A 6 mm wire rope runs from a robot's lifting carriage over this wheel to a counterweight. The rope's two falls hang 140 mm apart, and it wraps half the wheel at up to 660 mm/s with a tension of 0.7 kN, or 1.4 kN if a second, parallel rope goes slack. The wheel turns on a 6204 bearing, 47 mm outside and 14 wide, which must stay put in it. A flat plate lies 85 mm above the wheel's centre; the rope, whose swaged ends are 14 and 19 mm thick, has to be laid over the wheel from the side at assembly, between plate and rim, after which a screw end, 6 mm below the plate, keeps it in. There are two wheels in a robot, so 240 a year.

The falls fix the size: the rope's centre must run at 70 mm radius, so the groove's root is at 67 mm. That makes the wheel 23 times the rope's diameter. The groove is 6.6 mm wide with a round bottom, which supports the rope without pinching it. The two edges at its mouth are rounded to 1 mm, since sharp ones can chafe the rope, which has only 0.3 mm to spare on each side in the groove.

The rim is 152 mm across. It leaves 9 mm under the plate, enough to slip a 6 mm rope in sideways; once the screw is in, 3 mm is left and the rope can't climb out.

The width of 22 mm follows from the bearing: a 3 mm lip with a 41 mm hole, 14 mm of seat, a circlip groove of 1.85 mm, and 3 mm of steel outside it. The seat is 0.02 mm under 47 mm, for a press fit.

Everything is round about one axis, so the wheel is turned from C45 bar, with seat and groove concentric, and blackened.

CAD program (OpenSCAD, mm):

```openscad
// Sheave. It lies flat: z is its axis, and z = 0 is the face with the lip. SCREW_X is the distance between the rope's falls.

$fn = 96;

N7 = 0.02;  // comes off the bore for a bearing ring that is pressed in
SCREW_X = 140;
ROPE = 6;
SHEAVE_RIM = 152;
SHEAVE_WIDTH = 22;
SHEAVE_LIP = 3;
SHEAVE_BEARING = 47;
SHEAVE_BEARING_WIDTH = 14;
ROPE_GROOVE = ROPE + 0.6;
SHEAVE_GROOVE = [49.5, 1.85];
CHAMFER = 0.5;
MOUTH = 1;
eps = 0.01;

root = SCREW_X / 2 - ROPE / 2;
seat = SHEAVE_LIP + SHEAVE_BEARING_WIDTH;

// Half the section of a disc, with x as the radius and y as the height.
module disc(d, z0, z1) {
    translate([0, z0]) square([d / 2, z1 - z0]);
}

module blank() {
    r = SHEAVE_RIM / 2;
    polygon([
        [0, 0], [r - CHAMFER, 0], [r, CHAMFER],
        [r, SHEAVE_WIDTH - CHAMFER], [r - CHAMFER, SHEAVE_WIDTH], [0, SHEAVE_WIDTH]
    ]);
}

module rope_groove() {
    translate([0, SHEAVE_WIDTH / 2]) {
        hull()
            for (x = [root + ROPE_GROOVE / 2, root + SHEAVE_WIDTH - ROPE_GROOVE / 2])
                translate([x, 0]) circle(d = ROPE_GROOVE, $fn = 64);

        // the groove's mouth, so that it doesn't chafe the rope
        for (side = [0, 1])
            mirror([0, side])
                translate([SHEAVE_RIM / 2 - MOUTH, ROPE_GROOVE / 2])
                    difference() {
                        translate([0, -eps]) square([MOUTH + eps, MOUTH + eps]);
                        translate([0, MOUTH]) circle(MOUTH, $fn = 48);
                    }
    }
}

module bore() {
    r = (SHEAVE_BEARING - N7) / 2;
    disc(SHEAVE_BEARING - 6, -eps, SHEAVE_LIP + eps);
    disc(SHEAVE_BEARING - N7, SHEAVE_LIP, SHEAVE_WIDTH + eps);
    disc(SHEAVE_GROOVE[0], seat, seat + SHEAVE_GROOVE[1]);
    polygon([
        [0, SHEAVE_WIDTH - CHAMFER], [r, SHEAVE_WIDTH - CHAMFER],
        [r + CHAMFER + eps, SHEAVE_WIDTH + eps], [0, SHEAVE_WIDTH + eps]
    ]);
}

rotate_extrude($fn = 240)
    difference() {
        blank();
        rope_groove();
        bore();
    }
```
